This upright board closes the rear of a TV stand, and is what keeps its shelf and top from sagging: 390 N reaches it through them and two dividers.

It stands on the base, with the top 439 above. x is from the middle, heights from its lower edge. Ends are in sight, flush with the cabinet at x ±585.

- Countersunk 4 mm screws pass through it into sides (x ±576, heights 70 and 239), shelf (x ±128 and ±352, height 318) and dividers (x ±285, height 383).
- Base: such screws, 32 up, at x ±160 and ±480.
- Shelf: 8 mm dowels, 12 in, x ±256, height 318.
- Top: bolts for 15 mm cams, distance 34, at x ±160 and ±512; dowels, 18 in, at ±192 and ±480.
- Cable ring: 59.8 sleeve, barbs catching 15.3 behind the front face; x 0, height 383.
- Two wall straps: 3.5 mm screws, 14 in, x ±400, height 407.

5,000 yearly.

Standing on edge, even an ordinary board makes a very stiff beam. In 18 mm MDF, 439 high, 390 N at the middle of a free 1152 mm span would bend it less than 0.1 mm (E = 3000 MPa). A thin sheet could not take the screws and dowels in its edges either.

The board is melamine-faced, cut to 1168 and banded 1 mm at each end.

The cable ring sets one detail. Its barbs catch 15.3 behind the front face, so a rebate 66 wide and 3 deep in the rear leaves 15 mm of wall around the 60 mm bore.

The cam bores, the ten screw holes and the strap pilots are all in the rear face, for one set-up on the CNC router. Only the two shelf dowels need bores in the front face; those and the edge holes go on a jig.

The model, in OpenSCAD:

```openscad
/*
Back. The origin is at the board's middle, with the rear face toward +Y.

The brief's heights are from the lower edge, which is 23 above the floor.
*/

$fn = 96;

WIDTH = 1170;
HEIGHT = 480;
BOARD = 18;
BAND = 1;
BAY_H = 112;
DIVIDER_X = 285;
FOOT_H = 5;
GROMMET_BORE = 60;
REBATE_D = 66;  // in the back's rear face, for the barbs
REBATE_DEPTH = 3;
STRAP_T = 2;
STRAP_X = 400;
STRAP_Z = 430;
PITCH = 32;  // System 32
// standard cam connector (Minifix 15) for 18 board, drilling distance 34
CAM_D = 15;
CAM_H = 13.5;
CAM_EDGE = 34;
BOLT_BORE = 8;
DOWEL_D = 8;
DOWEL_L = 30;
DOWEL_IN_FACE = 12;
DOWEL_ROOM = 0.5;
TIP_ROOM = 1;  // under bolts and screws
LONG_D = 4;  // connecting screws
LONG_L = 50;
SHORT_L = 16;
LONG_PILOT = 2.8;
SHORT_PILOT = 2.5;
SCREW_PLAY = 0.5;
SCREW_INSET = 70;  // from the corners of a board
BACK_CAMS_X = [-512, -160, 160, 512];
BACK_SCREWS_X = [-352, -128, 128, 352];
SHELF_DOWEL_X = 256;
BOTTOM_SCREWS_X = [-480, -160, 160, 480];
SIDE_Z = FOOT_H + BOARD;
TOP_Z = HEIGHT - BOARD;
SHELF_Z = TOP_Z - BAY_H - BOARD;
BAY_MID_Z = TOP_Z - BAY_H / 2;
SIDE_X = (WIDTH - BOARD) / 2;
BACK_H = TOP_Z - SIDE_Z;
BOTH = [-1, 1];
EPS = 0.01;

BACK_Z = SIDE_Z + BACK_H / 2;  // the middle of the back, from the floor
STRAPS = [for (s = BOTH) [s * STRAP_X, STRAP_Z]];
BACK_BOLTS = [for (x = BACK_CAMS_X) [x, 0]];
CAMS = [for (x = BACK_CAMS_X) [x, TOP_Z - CAM_EDGE]];
BACK_DOWELS = [for (s = BOTH, x = [BACK_CAMS_X[2] + PITCH, BACK_CAMS_X[3] - PITCH]) [s * x, 0]];
SHELF_DOWELS = [for (s = BOTH) [s * SHELF_DOWEL_X, SHELF_Z + BOARD / 2]];
UNDER_BACK = [for (x = BOTTOM_SCREWS_X) [x, 0]];
BEHIND_SIDE = [for (s = BOTH, z = [SIDE_Z + SCREW_INSET, SHELF_Z - SCREW_INSET]) [s * SIDE_X, z]];
BEHIND_DIVIDER = [for (s = BOTH) [s * DIVIDER_X, BAY_MID_Z]];
BEHIND_SHELF = [for (x = BACK_SCREWS_X) [x, SHELF_Z + BOARD / 2]];
BACK_SCREWS = concat(BEHIND_SIDE, BEHIND_DIVIDER, BEHIND_SHELF);

// Heights on the front and rear faces are measured from the floor
module rear() translate([0, BOARD / 2, -BACK_Z]) rotate([90, 0, 180]) children();
module front() translate([0, -BOARD / 2, -BACK_Z]) rotate([90, 0, 0]) children();
module top() translate([0, 0, BACK_H / 2]) children();
module bottom() translate([0, 0, -BACK_H / 2]) rotate([180, 0, 0]) children();

module at(points) for (p = points) translate([p[0], p[1], 0]) children();

// Holes go down from z = 0
module hole(d, depth) translate([0, 0, -depth]) cylinder(d = d, h = depth + EPS);

module through_hole(d) hole(d, BOARD + EPS);

module countersunk_hole(d, head_d) {
    through_hole(d);
    // 90 degree countersink
    translate([0, 0, -head_d / 2])
        cylinder(r1 = 0, r2 = head_d / 2 + EPS, h = head_d / 2 + EPS);
}

module back() {
    difference() {
        cube([WIDTH - 2 * BAND, BOARD, BACK_H], center = true);

        // Cable grommet
        rear() at([[0, BAY_MID_Z]]) {
            through_hole(GROMMET_BORE);
            hole(REBATE_D, REBATE_DEPTH);
        }

        // Cams, bolts and dowels under the top
        rear() at(CAMS) hole(CAM_D, CAM_H);
        top() at(BACK_BOLTS) hole(BOLT_BORE, CAM_EDGE);
        top() at(BACK_DOWELS)
            hole(DOWEL_D, DOWEL_L - DOWEL_IN_FACE);  // the dowel seats here, which sets how far it stands out

        // Shelf dowels
        front() at(SHELF_DOWELS) hole(DOWEL_D, DOWEL_IN_FACE + DOWEL_ROOM);

        // Countersunk screw holes
        rear() at(BACK_SCREWS) countersunk_hole(LONG_D + SCREW_PLAY, 2 * LONG_D);

        // Pilots for the screws through the bottom and the straps
        bottom() at(UNDER_BACK) hole(LONG_PILOT, LONG_L + TIP_ROOM - BOARD);
        rear() at(STRAPS) hole(SHORT_PILOT, SHORT_L + TIP_ROOM - STRAP_T);
    }
}

back();
```
